In a toy's gearbox this gear turns the motor's drive through a right angle at 4 to 1 and passes it on at 3.2 to 1. Measured along its 1.5 mm steel shaft from the motor's axis, left positive: the shaft's 2 mm collar ends at −6.55 mm, with a knurled seat beyond it, and a bearing face stands at +7.4 mm; the motor pinion (8 teeth, module 0.5, 2.65 mm tip radius) covers 6.5 to 10.5 mm from the shaft's axis, and a 32-tooth wheel, 1.6 mm wide and 10.7 mm away, slides between 0 and +6 mm; another gear's teeth come within 7.5 mm of the axis as far as −4.35 mm. The gear also turns the shaft, whose take-off pinion, pressed against the collar's other end, drives the timing gears. The motor stalls at 1.9 mN m, the gears are greased, and 200,000 are made a year.

Both sets of teeth go on one acetal moulding, so no joint has to carry torque between them. Acetal runs well against itself with a little grease.

The ratios give 32 crown teeth and a 10-tooth pinion. The crown teeth stand 1.1 mm high on a rim from 7.8 to 9 mm radius, inside the motor pinion's width, and taper from 1.1 to 0.4 mm. Their disc is 1.1 mm thick and its back lies at −4 mm, 0.35 mm clear of the neighbouring gear.

The pinion runs from −0.5 to +7.2 mm, so the sliding wheel never leaves it. At stall its teeth carry 1.9 × 4 / 2.5 = 3 N.

A 4 mm tube reaches back to the shaft's collar and sets the gear's position. The bore grips at 1.45 mm over 5 mm of length and is opened to 1.6 mm beyond, so only that length has to be pressed along the shaft.

The model, in CadQuery:

```python
"""Crown gear, drawn along Z from the back of its disc: Z = 0 lies at -4 mm on the shaft, and +Z points left."""

import math
import cadquery as cq


def polar(length, angle):
    return (length * math.cos(math.radians(angle)), length * math.sin(math.radians(angle)))


DRAFT = 1
MODULE = 0.5
PRESSURE = 20
PINION_SHIFT = 0.3
CROWN_T = 32
PINION_T = 10
WHEEL_W = 1.6
PINION_W = 2.5
HUB_D = 4.4
CROWN_SHAFT_D = 1.5
CROWN_RIM, CROWN_TIP, CROWN_ROOT, CROWN_BACK, CROWN_FLANKS = (7.8, 9), -1.8, -2.9, -4, (0.2, 0.56)
CROWN_TOP, CROWN_SEAT_L = 7.2, 5
STACK_X, STACK_STEP, TAKE_OFF_W = -13.05, 2.3, 2.2
COLLAR_X = (STACK_X + TAKE_OFF_W, STACK_X + STACK_STEP + WHEEL_W + PINION_W + 0.1)  # take-off pinion and crown gear are pressed home against it
REVERSE_X = 0


def post(d, root, tip, draft=DRAFT):
    """A drafted boss or core pin along Z, d across at its tip."""
    length = abs(tip - root)
    return cq.Solid.makeCone(
        d / 2 + length * math.tan(math.radians(draft)), d / 2, length,
        cq.Vector(0, 0, root), cq.Vector(0, 0, math.copysign(1, tip - root)),
    )


def lead_in(d, mouth, way, size=0.3):
    """The chamfer at the mouth of a hole that runs on along Z, up (1) or down (-1)."""
    return post(d, mouth, mouth + way * size, 45)


def toothed(plane, teeth, shift=0.0):
    """Outline of an involute gear with its first tooth on +X."""
    alpha, pitch_r = math.radians(PRESSURE), MODULE * teeth / 2
    base = pitch_r * math.cos(alpha)
    tip = pitch_r + MODULE * (1 + min(shift, PINION_SHIFT))
    root = pitch_r - MODULE * (1.25 - shift)
    involute = lambda a: math.tan(a) - a
    half = lambda r: math.degrees((math.pi / 2 + 2 * shift * math.tan(alpha)) / teeth + involute(alpha) - involute(math.acos(min(1, base / r))))
    foot = max(base, root + 0.1)
    radii = (root, foot, (foot + tip) / 2, tip)
    outline = plane
    for k in range(teeth):
        up, down = ([polar(r, k * 360 / teeth + way * half(max(r, foot))) for r in radii] for way in (-1, 1))
        outline = outline.lineTo(*up[0]) if k else outline.moveTo(*up[0])
        outline = (
            outline.lineTo(*up[1])
            .threePointArc(up[2], up[3])
            .lineTo(*down[3])
            .threePointArc(down[2], down[1])
            .lineTo(*down[0])
        )
    return outline.close()


web, top, hub = (x - CROWN_BACK for x in (CROWN_ROOT, CROWN_TOP, COLLAR_X[1]))
gear = cq.Workplane("XY").circle(CROWN_RIM[1] + 0.05).extrude(web)

tooth = (
    cq.Workplane("YZ", origin=(CROWN_RIM[0], 0, web))
    .polyline([
        (-CROWN_FLANKS[1], 0),
        (CROWN_FLANKS[1], 0),
        (CROWN_FLANKS[0], CROWN_TIP - CROWN_ROOT),
        (-CROWN_FLANKS[0], CROWN_TIP - CROWN_ROOT),
    ])
    .close()
    .extrude(CROWN_RIM[1] - CROWN_RIM[0])
    .val()
)
gear = gear.union(cq.Workplane("XY").polarArray(0, 0, 360, CROWN_T).eachpoint(lambda loc: tooth.moved(loc)))

foot = REVERSE_X - 0.5 - CROWN_BACK  # the pinion's teeth reach as far as the shifting gear slides
pinion = toothed(cq.Workplane("XY", origin=(0, 0, foot)), PINION_T, PINION_SHIFT).extrude(top - foot)
bore = cq.Workplane("XY", origin=(0, 0, hub)).circle((CROWN_SHAFT_D - 0.05) / 2).extrude(top - hub)

result = (
    gear.union(post(MODULE * (PINION_T + 3), web, foot))
    .union(pinion)
    .union(post(HUB_D - 0.4, 0, hub))
    .cut(bore)
    .cut(lead_in(CROWN_SHAFT_D - 0.05, hub, 1, 0.12))
    .cut(post(CROWN_SHAFT_D + 0.1, top, hub + CROWN_SEAT_L, 0.5))
)
```
